A mobile robot's front equipment cabinet needs a door, with its touch screen and an emergency stop in it. The opening is 550 wide, with 595 between sill and lintel. From the middle of the door's outer face, y across and z up: it turns on two 5 mm shoulder screws, from sill and lintel, on an upright axis at y 260, 12 behind the face, and opens 100°. A stay hangs on an M5 stud under the door's top, at y 140 and 14 behind the face. The 1.7 kg screen shows through 250 × 200 centred at z 145, and is held from behind by four M5 studs on 220 × 236. The stop button needs a 22.3 hole at (165, 164), the latch a 19.2 hole at (−190, 3). The free edge shuts on a foam pad whose stop is 26 behind the face. Indoor use, 40 a year.

Flat 1.9 mm sheet of this size would flex each time someone pressed the screen or the stop button, so all four edges are bent back 24 mm. It is 5052 aluminium, which bends without cracking and keeps the hanging weight down; laser cutting and bending need no tooling for 40 doors.

The flanges do more than stiffen. The pivot holes go straight into the top and bottom ones, 5.3 mm for a 5 mm shoulder, so no hinge is needed. The stay's stud is pressed into a 5 mm hole in the top one. The free edge's flange meets the pad with 2 mm left for the squeezed foam.

At 544 × 592.7 the door leaves 3 mm at each side. The flanges end two sheet thicknesses short of the corners, so the bends don't collide. Window, stud holes, latch hole and button hole are all in the face and are cut in the flat.

The part in build123d (millimetres):

```python
"""Front door, drawn lying on its back. The origin is the middle of its outer face; x runs across (the brief's y), y up the door (the brief's z) and z out of the face. The heights among the constants count from the floor."""

from typing import NamedTuple
from build123d import *

COVER = 1.9  # aluminium covers, thin steel
SILL = HANGER = 6.35
BODY_L = 1680
FLOOR_TOP = 583
DOOR_W = 544
DOOR_TOP = 1183
DOOR_DEEP = 24
DOOR_PIVOT = 12
THRUST_WASHER = 1
PIVOT_SHOULDER = (5, 6)  # diameter, length
DOOR_LOW = FLOOR_TOP + SILL + THRUST_WASHER
DOOR_H = DOOR_TOP - DOOR_LOW
DOOR_MID = (DOOR_TOP + DOOR_LOW) / 2
PIVOT_AT = (BODY_L / 2 - DOOR_PIVOT, DOOR_W / 2 - DOOR_PIVOT)
STAY_PINS = ((826, 140), (802, 20))
SCREEN = (250, 200)
SCREEN_Z = 1032
SCREEN_STUDS = (220, 236)
LOCK_AT = (-190, 890)
DOOR_STOP_AT = (165, 1051)
BUTTON_HOLE = 22.3
LOCK_HOLE = 19.2
Y = Vector(0, 1, 0)


class Bore(NamedTuple):
    """A drilled hole. Its place has z pointing out of the material."""

    place: Location
    d: float
    depth: float
    pitch: float = 0
    blind: bool = False
    sink: float = 0
    reamed: bool = False


def frame(origin, z, x=None):
    return Location(Plane(origin=origin, x_dir=x, z_dir=z))


def drilled(places, d, depth, **more):
    return [Bore(place, d, depth, **more) for place in places]


def cut_holes(holes):
    """Cuts holes into the part being built: threads at their major diameter, the tap drill 3 pitches further."""
    tools = []
    for h in holes:
        r, core = h.d / 2, (h.d - h.pitch) / 2
        mouth = [(h.sink / 2, 0.5), (h.sink / 2, 0), (r, r - h.sink / 2)] if h.sink else [(r, 0.5)]
        floor = [(core, -h.depth), (core, -h.depth - 3 * h.pitch), (0, -h.depth - 3 * h.pitch - 0.6 * core)] if h.pitch and h.blind else [(0, -h.depth - 0.6 * r * h.blind)]
        outline = Wire.make_polygon([(x, 0, z) for x, z in [(0, 0.5), *mouth, (r, -h.depth), *floor]])
        tools.append(h.place * Solid.revolve(Face(outline), 360, Axis.Z))
    add(tools, mode=Mode.SUBTRACT)


def tray(length, width, depths, t, corner, radius=None):
    """A sheet with its outer face on z = 0 and four flanges bent down, at +x, +y, -x and -y; they stop short of the corners by corner."""
    bend = t + (radius or t)
    with BuildPart() as sheet:
        with BuildSketch():
            face = Rectangle(length - 2 * bend, width - 2 * bend)
            if corner > 2 * bend:
                fillet(face.vertices(), corner - bend - t)
        extrude(amount=-t)
        for depth, (turn, out, run) in zip(depths, ((0, length, width), (90, width, length), (180, length, width), (270, width, length))):
            with BuildSketch(Plane(Rot(0, 0, turn) * Pos(out / 2 - bend, 0, -bend) * Rot(90, 0, 0))):
                Circle(bend)
                Circle(bend - t, mode=Mode.SUBTRACT)
                Rectangle(bend, bend, align=Align.MIN, mode=Mode.INTERSECT)
                with Locations((bend - t, 0)):
                    Rectangle(t, depth - bend, align=(Align.MIN, Align.MAX))
            extrude(amount=run / 2 - corner, both=True)
    return sheet.part


def grid(dx, dy, z=0):
    return [Pos(a * dx / 2, b * dy / 2, z) for a in (1, -1) for b in (1, -1)]


def on_door(y, z):
    return Pos(y, z - DOOR_MID)


def screen_studs():
    return [on_door(0, SCREEN_Z) * place for place in grid(*SCREEN_STUDS)]


def door_holes():
    pivots = [frame((PIVOT_AT[1], side * DOOR_H / 2, -DOOR_PIVOT), side * Y) for side in (1, -1)]
    stud = frame((STAY_PINS[0][1], DOOR_H / 2, STAY_PINS[0][0] - BODY_L / 2), Y)
    return drilled(pivots, PIVOT_SHOULDER[0] + 0.3, COVER) + drilled([stud], 5, COVER) + drilled([on_door(*LOCK_AT)], LOCK_HOLE, COVER)


def make_rear_door():
    with BuildPart() as door:
        add(tray(DOOR_W, DOOR_H, [DOOR_DEEP] * 4, COVER, 2 * COVER))
        cut_holes(door_holes())
    return door.part


with BuildPart() as door:
    add(make_rear_door())
    with BuildSketch(on_door(0, SCREEN_Z)):
        RectangleRounded(*SCREEN, 3)
    extrude(amount=-COVER, mode=Mode.SUBTRACT)
    cut_holes(drilled(screen_studs(), 5, COVER) + drilled([on_door(*DOOR_STOP_AT)], BUTTON_HOLE, COVER))

result = door.part
```
